- Closes the front of a bench machine's base and holds the operator's controls. 200 a year.
- Datum: the base's lower front edge, at the middle of its width. The base is 680 mm wide and 117 mm high, and its deck ends flush with the top.
- A cover plate at each end carries the panel. Its 4.5 mm holes lie 46.5 mm forward and 76 mm up, and 30 mm forward and 6.5 mm up.
- Controls to fit: four 19 mm push buttons and a 22 mm emergency stop with a 40 mm legend, all to be seen and pressed from above; a mains rocker (cut-out 28 x 22 mm, 8 mm proud); a D-sub 9 socket with screws 25 mm apart.
- An M4 earth connection is needed.
- The panel may stand up to 80 mm forward of the base. It must come off for service, and glue may drip on it.

The panel is 680 mm long and its shape never changes along that length, so I extrude it in 6063 with a 3 mm wall and mill only the openings. The top slopes at 30 degrees, which turns the buttons and the stop up toward the operator. Their holes lie in one row, 27 mm down the slope, and are 0.5 mm over thread size. Below a rounded nose the wall steps back 17 mm to an upright apron. The rocker sits there, so its 8 mm stay behind the nose, where a passing hand or tray does not switch it. The D-sub socket shares the apron. Two 9 mm square ribs run inside the section at the end plates' hole positions. Tapped M4, 10 mm deep at each end, they take the end screws without brackets. The back stays open for nuts and wiring. A 36 mm flange along the bottom stiffens the edge and has the 4.5 mm hole for the earth screw. Anodising protects the surface, but it also insulates. So after anodising the flange's inner face is milled bare, 10 mm across, round the earth hole, and the ring terminal goes there on a serrated washer.

CAD program (CadQuery, mm):

```python
"""Front panel."""

import math
import cadquery as cq

BASE_W = 680
BASE_H = 117
NOSE_Y, APRON_Y, SLOPE, PANEL_WALL = -53, -36, 30, 3
NOSE_TOP, NOSE_BOTTOM, APRON_TOP = BASE_H + (NOSE_Y + 2) * math.tan(math.radians(SLOPE)), 60, 47
PITCH = {4: 0.7}
CLEAR = {3: 3.4, 4: 4.5}
PANEL_PORTS = [(-46.5, 76), (-30, 6.5)]
BUTTON_X, STOP_X, BUTTON_DOWN = (-132, 120, 172, 276), 224, 27
BUTTON_D, STOP_D = 19, 22  # thread sizes; the holes are drilled 0.5 wider
ROCKER_AT, ROCKER_HOLE = (219, 25), (28, 22)  # cut-out of a KCD4 rocker
DSUB_AT, DSUB_PITCH, DSUB_HOLE = (-228, 24), 25, (19, 11)  # D-sub 9
EARTH_FRONT = (150, -13)


def outline(corners):
    """A sketch from corners (x, y) or (x, y, radius)."""
    points = [c[:2] for c in corners]
    sketch = cq.Sketch().polygon([*points, points[0]])
    for corner in corners:
        if len(corner) > 2:
            nearest = cq.selectors.NearestToPointSelector((*corner[:2], 0))
            sketch = sketch.reset().vertices(nearest).fillet(corner[2])
    return sketch.reset()


def front_line():
    """The front of the base in (y, z), from the deck down."""
    return [(0, BASE_H), (-2, BASE_H, 3), (NOSE_Y, NOSE_TOP, 9), (NOSE_Y, NOSE_BOTTOM, 12), (APRON_Y, APRON_TOP, 12), (APRON_Y, 0, 1), (0, 0)]


w, slope = PANEL_WALL, math.radians(SLOPE)
drop, rise = w / math.cos(slope), w * math.tan(math.atan2(APRON_Y - NOSE_Y, NOSE_BOTTOM - APRON_TOP) / 2)
inside = [(0, w), (APRON_Y + w, w), (APRON_Y + w, APRON_TOP + rise, 12 + w), (NOSE_Y + w, NOSE_BOTTOM + rise, 12 - w),
          (NOSE_Y + w, NOSE_TOP + w * math.tan(slope) - drop, 9 - w), (-w, BASE_H - math.tan(slope) - drop, 0.5), (-w, BASE_H - 8, 1), (0, BASE_H - 8)]

end = cq.Workplane("YZ", origin=(-BASE_W / 2, 0, 0))
ports = cq.Sketch().push(PANEL_PORTS).rect(9, 9).reset().vertices().fillet(2).reset()
panel = end.placeSketch(outline(front_line() + inside)).extrude(BASE_W)
panel = panel.union(end.placeSketch(ports).extrude(BASE_W))

# Blind M4 threads; the core hole runs on below each
for s in (-1, 1):
    face = cq.Workplane("YZ", origin=(s * BASE_W / 2, 0, 0)).pushPoints(PANEL_PORTS)
    for d, depth in ((4, 10), (round(4 - PITCH[4], 1), 10 + 2 * PITCH[4])):
        panel = panel.cut(face.circle(d / 2).extrude(-s * depth))

# Buttons and stop on the slope
on_slope = cq.Workplane(cq.Plane(origin=(0, -2, BASE_H), xDir=(1, 0, 0), normal=(0, -math.sin(slope), math.cos(slope))))
panel = panel.cut(on_slope.pushPoints([(x, -BUTTON_DOWN) for x in BUTTON_X]).circle((BUTTON_D + 0.5) / 2).extrude(-w - 1))
panel = panel.cut(on_slope.pushPoints([(STOP_X, -BUTTON_DOWN)]).circle((STOP_D + 0.5) / 2).extrude(-w - 1))

# Rocker and D-sub in the apron
apron = cq.Workplane("XZ", origin=(0, APRON_Y, 0))
cutouts = (
    cq.Sketch()
    .push([ROCKER_AT]).rect(*ROCKER_HOLE)
    .push([DSUB_AT]).rect(*DSUB_HOLE)
    .reset().vertices().fillet(2).reset()
)
panel = panel.cut(apron.placeSketch(cutouts).extrude(-w))
dsub_screws = [(DSUB_AT[0] + s * DSUB_PITCH / 2, DSUB_AT[1]) for s in (-1, 1)]
panel = panel.cut(apron.pushPoints(dsub_screws).circle(CLEAR[3] / 2).extrude(-w))

panel = panel.cut(cq.Workplane("XY").pushPoints([EARTH_FRONT]).circle(CLEAR[4] / 2).extrude(w))

result = panel
```
